A drone's spray boom, 0.94 m long, turns on an upright pivot so that it can swing back. This part lies between the boom's tongue and the fixed shelf under it, and gives the joint its friction.

- Tongue and shelf are 30 mm wide, of anodised aluminium. The tongue is 9 mm thick and its mid-plane must lie 5.5 mm above the shelf.
- An M6 bolt passes through 6.2 mm holes in both.
- The bracket's wall stands 15.1 mm from the pivot's axis.
- Springs press the joint together with 1,340 N.
- The boom must stay out in flight, yet give way at about 4 N on its tip, smoothly and without grease. The washer under the bolt's head accounts for a third of that.
- Water, herbicide and grit get in.
- 600 a year.

Anodised aluminium on aluminium would bite and turn in jerks. Acetal slides evenly when dry and takes up hardly any water, so the friction stays much the same after rinsing.

The thickness is what the boom's height leaves: 5.5 - 4.5 = 1 mm. I laser-cut the disc from sheet of that gauge. It is 28 mm across, which uses nearly the whole tongue and still clears the wall by 1.1 mm. The hole is 6.4 mm, so the bolt passes freely.

On that area 1,340 N gives 2.3 MPa, which is low for acetal. With a friction of 0.2 and a mean radius of 9.7 mm the disc holds 2.6 N m, or 2.8 N at the boom's tip; with the washer's share that makes about 4 N. The real friction has to be measured; the bolt's preload can correct it.

The model, in FreeCAD:

```python
"""Friction disc."""

import FreeCAD as App
import Part
from FreeCAD import Vector

TONGUE_W = 30
PIVOT_HOLE = 6.2
DISC_T = 1

outside = TONGUE_W - 2
inside = PIVOT_HOLE + 0.2
height = DISC_T

disc = Part.makeCylinder(outside / 2, height)
hole = Part.makeCylinder(inside / 2, height)

result = disc.cut(hole)
Part.show(result)
```
